Guests take their order out of this open-topped container, the upper of two in a delivery robot. It rides on a steel tray. Heights are from the tray's top; lengths run forward from the inner face of its rear flange.
- The tray's sides are 28 mm high and leave 306 mm between the nuts on them. It has 3.8 mm holes 140 mm off the middle at 135 and 295 mm, and 55 mm off at 329 mm. The last pair must hold up the tray's front edge.
- The drawer's front panel has four screw bosses that meet the container: 90 mm off the middle at 53 mm, and 105 mm off at 153 mm.
- A shelf passes 185 mm up, and a camera window 183 mm up over the front's middle 125 mm.

Load: 7.5 kg, 240 x 260 x 160 mm. Half a litre of spilled drink must stay inside and wipe out easily. 2,000 a year.

A deep tub that has to hold liquid should have no seams, so it is moulded in one piece, in light grey ABS with 2.5 mm walls. Folded sheet would leak at its corners.

Inside, the floor is 300 x 335 mm and the depth 180 mm. The walls lean out by 0.6 degrees for the mould, which brings the top to about 309 mm wide outside. The corners are rounded, so a cloth reaches everywhere.

The six screws from below end in blind bosses 11 mm high, and the floor stays closed. The bosses stand up inside, with 272 mm between the outer ones, still enough for the order's 260 mm side. The front pair sits close to the front wall, the stiffest place from which to hang the tray's edge.

Four 4.2 mm holes in the front wall take the panel's screws. The lowest is some 48 mm above the floor, while half a litre stands 5 mm deep. The front and rear rims dip 9 mm in the middle, the front one to pass well under the camera window.

The part in CadQuery (millimetres):

```python
"""Upper bin, drawn 300 lower than it rides in the robot.

The top of its tray (the carrier) is at z = 377, the inner face of the tray's rear flange at y = 165, and the front faces -y.
DOOR_BOSSES gives the upper front's heights as they are in the robot, 300 higher.
"""

import math
import cadquery as cq

THIN = 2.5
DRAFT = 0.6
SHEET = 2
BAY_PITCH = 300
CARRIER_Z = 375
BIN_Z = CARRIER_Z + SHEET
BAR_X = 55
BIN_FLOOR, BIN_Y, BAY_HEIGHTS = (300, 335), -6, (250, 180)
PILOT, BOSS_D, BIN_BOSS = 2.8, 7.5, 11  # for 3.5 mm thread-forming screws
CLOSE = {3.5: 3.8, 4: 4.2}
SIDES = (1, -1)
BAYS = (0, BAY_PITCH)


def both(*points):
    """The points and their mirror images across the robot's middle."""
    return [(s * p[0], *p[1:]) for s in SIDES for p in points]


DOOR_BOSSES = (both((105, 425), (105, 555)), both((90, 730), (105, 830)))  # where a front stands far enough from its bin for the screws' tips
BIN_SCREWS = both((140, -130), (140, 30), (BAR_X, -164))  # the last pair hangs the carrier's front edge on the bin's front wall


def tan(degrees):
    return math.tan(math.radians(degrees))


def bin_skin(height, inset=0):
    base = BIN_Z + inset
    grow = THIN - inset + (base - BIN_Z - THIN) * tan(DRAFT)
    return (
        cq.Workplane("XY", origin=(0, BIN_Y, base))
        .sketch()
        .rect(BIN_FLOOR[0] + 2 * grow, BIN_FLOOR[1] + 2 * grow)
        .vertices()
        .fillet(18 + grow)
        .finalize()
        .extrude(BIN_Z + THIN + height - base, taper=-DRAFT)
        .faces("<Z")
        .edges()
        .fillet(5 - inset)
    )


def bin_front(z):
    """Where the bin's front wall stands at this height, outside."""
    return BIN_Y - BIN_FLOOR[1] / 2 - THIN - (z - BIN_Z - THIN) * tan(DRAFT)


def bin_notch(top):
    return (
        cq.Workplane("XZ")
        .polyline([(45, top - 9), (80, top + 1), (-80, top + 1), (-45, top - 9)])
        .close()
        .extrude(220, both=True)
        .edges("|Y")
        .edges("<Z")
        .fillet(20)
    )


def at_screws(solid, z):
    """Copies of the solid at the bin's screws, raised to z."""
    return (
        cq.Workplane("XY")
        .pushPoints(BIN_SCREWS)
        .eachpoint(lambda loc: solid.moved(loc))
        .translate((0, 0, z))
    )


bay = 1

height = BAY_HEIGHTS[bay]
top = BIN_Z + THIN + height

boss_length = BIN_BOSS - 1
boss = cq.Solid.makeCone(BOSS_D / 2 + boss_length * tan(DRAFT), BOSS_D / 2, boss_length)
bore = cq.Solid.makeCone(PILOT / 2, PILOT / 2 - 0.1, BIN_BOSS - 2)

door_holes = (
    cq.Workplane("XZ", origin=(0, bin_front(BIN_Z), 0))
    .pushPoints([(x, z - BAYS[bay]) for x, z in DOOR_BOSSES[bay]])
    .circle(CLOSE[4] / 2)
    .extrude(6, both=True)
)

result = (
    bin_skin(height)
    .cut(bin_skin(height + 10, THIN))
    .cut(bin_notch(top))  # dips the front and rear rims; the front one passes under the camera window
    .union(at_screws(boss, BIN_Z + BIN_BOSS - boss_length))
    .cut(at_screws(bore, BIN_Z))  # blind, so that the floor holds a spill
    .cut(door_holes)
)
```
